Where a payload post hangs from a drone's hub, the 2.28 mm hub plate is too thin to hold it upright alone. This part lies under that plate and leads the post's moment into a solid block above it. The datum is the midpoint between two M3 threads in the block, 33 mm apart. The post's M4 axis is 8 mm from the datum towards the hub's centre and 29.4 mm to one side; the post is 11.1 mm square. A side load of 80 N acts 162 mm below. Half of the 800 needed a year are fitted at mirrored places. They see rain.

The moment to pass on is 80 N × 162 mm = 13 N m. I use 3.42 mm 6061-T6 sheet: 1.5 times the hub plate's thickness gives 2.25 times its bending strength for the same width, and the two lie clamped together.

Mirrored places would normally mean two parts. With plain through-holes and no countersinks, one part turned over serves both, so a single laser-cut outline covers all 800.

The outline is 61 mm long. It is only about 13 mm wide at the far screw and widens to nearly 23 mm under the post, enough to back the post's whole end. The holes are 3.4 mm for M3 and 4.5 mm for M4, and the part is anodised all over.

The part in FreeCAD (millimetres):

```python
"""Post foot.

The origin is the hub's centre, and x runs outward through the datum between the two M3 threads, which is at (152, 0).
z = 0 is the underside; where the part is turned over, it is the face against the hub plate.
"""

import math
import FreeCAD as App
import Part
from FreeCAD import Vector

ARMS = 6
FOLD_R = 200  # from the hub's centre to where BLOCK_SCREW_X counts from
M3_CLEAR, M4_CLEAR = 3.4, 4.5
POST_AT = (97.5, 110)
FOOT_T = 3.42  # 0.135 in sheet that carries a post's moment into the block above
FOOT = [(158, 22.5, 6), (146, 22.5, 6), (133, -38.5, 9), (158, -38.5, 12)]  # x and y from the hub's centre, and corner radius
BLOCK_SCREW_X = (-48, -13)
BLOCK_SCREW_Y = 16.5
ARM_ANGLES = [360 / ARMS * k for k in range(ARMS)]
SIDES = (1, -1)


def polar(r, angle, across=0):
    a = math.radians(angle)
    return r * math.cos(a) - across * math.sin(a), r * math.sin(a) + across * math.cos(a)


corners = [Vector(x, y, 0) for x, y, r in FOOT]
foot = Part.Face(Part.makePolygon(corners + corners[:1])).extrude(Vector(0, 0, FOOT_T))
for x, y, r in FOOT:
    middle = Vector(x, y, FOOT_T / 2)
    foot = foot.makeFillet(r, [e for e in foot.Edges if e.CenterOfMass.distanceToPoint(middle) < 0.001])

holes = [(FOLD_R + BLOCK_SCREW_X[0], s * BLOCK_SCREW_Y, M3_CLEAR) for s in SIDES]
holes.append((*polar(POST_AT[0], -ARM_ANGLES[1], POST_AT[1]), M4_CLEAR))
for x, y, d in holes:
    foot = foot.cut(Part.makeCylinder(d / 2, FOOT_T + 2, Vector(x, y, -1)))

result = foot
Part.show(result)
```
